One arm of a drone holds a radiator at its root, and a closure must separate it from the engine bay yet pass its fan. From the hose axis as datum, up positive, M4 threads in the frame lie at ±96, ±240 and ±385 mm, at heights of −368, −203 and −38 mm, and one in the middle at +72 mm. Corner blocks begin at ±433 mm, and at the bottom the arm's lug on its block reaches up to −428 mm.

The 256 mm fan ring is centred at −192 mm. Two 34 mm necks pass at ±230 mm and −84 mm, and a 70 mm hose grommet at the datum. The radiator's ears share the four lower screws, which carry its 3.8 kg into the frame.

Warm air must not return over the top. The underside of the arm's roof is at +98 mm in the middle and falls to +89 mm at its sides. Its edge lies 90 mm outward of the closure over the middle 640 mm, and slants back to 30 mm at ±405 mm. Sixty a year.

Since the screws take the radiator's weight straight into the frame, the sheet only guides air. It is 5052, 0.6 mm thick, cut by laser with one bend.

That bend is the point of the part. The top edge turns outward at +87 mm into a lip 98 mm deep. In the middle it ends 8 mm beyond the start of the arm's roof and 11 mm under it, and at the sides the gap narrows to about 2 mm, so warm air has to turn back through a narrow gap to reach the engine bay. Some still will, so this need isn't met yet: a strip of soft silicone foam, cut 3 mm higher than the gap, must be glued along the lip's outer edge, where it meets the underside of the roof. The lip's corners are cut off at a slant, roughly along the roof's own edge. Its inside radius is 1 mm, and it also stiffens the long upper edge.

The fan's hole is 259 mm, which clears the ring by 1.5 mm all round. Between it and the grommet's hole 27 mm of sheet remains. The neck holes are 38 mm, 2 mm clear all round, and the seven screw holes are 4.5 mm.

The model, in FreeCAD:

```python
"""Radiator bulkhead."""

import math
import FreeCAD as App
import Part
from FreeCAD import Vector

HANDS = (1, -1)
CLEAR = {3: 3.4, 4: 4.5, 5: 5.5, 6: 6.6, 8: 9, 10: 11, 12: 13}


def sin(angle):
    return math.sin(math.radians(angle))


def tan(angle):
    return math.tan(math.radians(angle))


def grid(xs, ys, z=0):
    return [Vector(x, y, z) for x in xs for y in ys]


def pair(size):
    return (-size, size)


def lifted(places, height):
    return [place + Vector(0, 0, height) for place in places]


def holes(shape, places, d, depth):
    """Holes down from each place."""
    return shape.cut([Part.makeCylinder(d / 2, depth, place - Vector(0, 0, depth)) for place in places])


def folded(outside, thickness, radius):
    """The section of a bent sheet, from the corners of its outer face; its one square bend turns left."""
    start, corner, end = [Vector(0, y, z) for y, z in outside]
    along, up = (corner - start).normalize(), (end - corner).normalize()
    out = (along - up).normalize()
    outer = radius + thickness
    centre = corner + (up - along) * outer
    bend = [centre - up * outer, centre + out * outer, centre + along * outer]
    inner_bend = [centre + along * radius, centre + out * radius, centre - up * radius]
    inner_end, inner_start = end - along * thickness, start + up * thickness
    curves = [
        Part.LineSegment(start, bend[0]),
        Part.Arc(*bend),
        Part.LineSegment(bend[2], end),
        Part.LineSegment(end, inner_end),
        Part.LineSegment(inner_end, inner_bend[0]),
        Part.Arc(*inner_bend),
        Part.LineSegment(inner_bend[2], inner_start),
        Part.LineSegment(inner_start, start),
    ]
    return Part.Face(Part.Wire([curve.toShape() for curve in curves]))


LOW, Z_LOW, Z_UP = 340, 712, 1262  # of the frame: half the side of its square base; heights of its lower and upper corner blocks above the ground
ROOT_R, RISE = LOW * math.sqrt(2), Z_UP - Z_LOW
ARM_START = 530
ROOF_START = 590
ROOF_EDGE = [(ROOF_START, 320), (ARM_START, 405)]
HOSE_Z = 1190
GROMMET_D = 70
LOW_TOP = 32
LUG_T = 18
NODE_FACE = 48
DIAGONAL_SLOPE = math.degrees(math.atan2(RISE, ROOT_R))
PANEL_LAP = 9
BULKHEAD_STATIONS = (0.2, 0.5, 0.8)
BULKHEAD_T = 0.6
BULKHEAD_SCREWS = [Vector(0, Z_UP - HOSE_Z, BULKHEAD_T), *(Vector(hand * ROOT_R * station, Z_LOW + RISE * station - HOSE_Z, BULKHEAD_T) for hand in HANDS for station in BULKHEAD_STATIONS)]
BULKHEAD_LIP, BULKHEAD_LIP_Z, BULKHEAD_LIP_R = 98, 1277, 1


def bulkhead_outline(top, height):
    lap = PANEL_LAP / sin(DIAGONAL_SLOPE)
    foot, corner = LOW_TOP + LUG_T + 8, ROOT_R - NODE_FACE - 10
    edge = [(foot / tan(DIAGONAL_SLOPE) + lap, foot), (corner, (corner - lap) * tan(DIAGONAL_SLOPE)), (corner, top - Z_LOW)]
    edge = [(x, z + Z_LOW - HOSE_Z) for x, z in edge]
    points = [Vector(x, y, 0) for x, y in [*edge, *((-x, z) for x, z in reversed(edge))]]
    sheet = Part.Face(Part.makePolygon(points + points[:1])).extrude(Vector(0, 0, height))
    sheet = sheet.makeFillet(6, [e for e in sheet.Edges if e.BoundBox.ZLength > height / 2])
    return sheet.cut(Part.makeCylinder(GROMMET_D / 2, height))


def make_radiator_bulkhead():
    """Passes the arm radiator's fan and necks. Its lip reaches under the arm's roof, and so hinders the warm air from returning to the engine bay."""
    top = BULKHEAD_LIP_Z - HOSE_Z
    outline = bulkhead_outline(COWL_Z, BULKHEAD_LIP)
    section = folded([(Z_LOW - HOSE_Z, 0), (top, 0), (top, BULKHEAD_LIP)], BULKHEAD_T, BULKHEAD_LIP_R)
    root, tip = ROOT_R - NODE_FACE - 10, ROOF_EDGE[0][1]
    section.translate(Vector(-ROOT_R, 0, 0))
    plate = section.extrude(Vector(2 * ROOT_R, 0, 0)).common(outline)
    for hand in HANDS:
        corner = Part.makePolygon([
            Vector(hand * root, 0, BULKHEAD_LIP / 5),
            Vector(hand * root, 0, BULKHEAD_LIP),
            Vector(hand * tip, 0, BULKHEAD_LIP),
            Vector(hand * root, 0, BULKHEAD_LIP / 5),
        ])
        plate = plate.cut(Part.Face(corner).extrude(Vector(0, top, 0)))
    plate = holes(plate, BULKHEAD_SCREWS, CLEAR[4], BULKHEAD_T)
    plate = holes(plate, lifted([ARM_FAN], BULKHEAD_T), FAN_D + 9, BULKHEAD_T)
    plate = holes(plate, lifted(ARM_NECK_SEATS, BULKHEAD_T), COOLER_NECK + 4, BULKHEAD_T)
    return plate.removeSplitter()


COWL_Z = 1298
FAN_D = 250
COOLER_NECK = 34
ARM_FAN = Vector(0, -192, 0)
ARM_NECK_SEATS = grid(pair(230), (-84,))

result = make_radiator_bulkhead()
Part.show(result)
```
